- Guides one sprung caster of an indoor robot as it moves 5 mm up and down.
- Datum: the caster's swivel axis, at the top face of a 4 mm steel base plate.
- Inside: a 16 mm steel plunger in two bought polymer bushes, each 18 outside and 15 long. The lower bush stands 3 mm down into a hole in the plate.
- The plunger's hexagon head lands on the seat's top face when the caster is extended.
- Plate threads: M5, 24 mm in front of the axis and 24 behind. The screws come from above, through a bridge that holds the spring.
- A battery slides past with its side 12 mm from the axis.
- Worst load: a 58 N·m knock, fore and aft, when the wheel hits a sill.
- Dry, indoors. 6,000 a year.

The knock sets the height and the battery sets the width. At 43 mm tall, with one bush flush at the top and the other 3 mm out at the bottom, the bush centres are 31 mm apart. From the moment alone each takes 58 / 0.031 = 1.9 kN, about 8 MPa on 16 × 15 mm; the sill's push adds to the lower one.

Width is 22 mm, which leaves 1 mm to the battery and 2 mm of wall beside the bore. Strength is needed fore and aft, so the block is 65 mm long that way. A screw then works 56.5 mm from the far edge and sees about 1 kN.

I saw it from 43 × 22 aluminium flat bar, drawn to order. The bar's drawn edges become the top and bottom faces, so neither needs milling. One 18 mm bore is reamed straight through, which keeps both bushes in line, with a 0.3 mm lead at each end for pressing them in. Two 5.5 mm holes take the screws.

The model, in CadQuery:

```python
"""Caster seat. Guides a caster's plunger in two bushes in one H7 bore, and spreads its knock at a sill over the base plate."""

import cadquery as cq

SIDES = (1, -1)
CLEAR = {3: 3.4, 4: 4.5, 5: 5.5, 6: 6.6}
SEAT, SEAT_H, SEAT_HOLES = (22, 65), 43, [(0, s * 24) for s in SIDES]
SEAT_BORE = 18
SEAT_LEAD = 0.3

result = (
    cq.Workplane("XY")
    .box(*SEAT, SEAT_H, centered=(True, True, False))
    .faces("<Z")
    .workplane(origin=(0, 0, 0))
    .hole(SEAT_BORE)
    .edges("%CIRCLE")
    .chamfer(SEAT_LEAD)
    .faces("<Z")
    .workplane(origin=(0, 0, 0))
    .pushPoints(SEAT_HOLES)
    .hole(CLEAR[5])
)
```
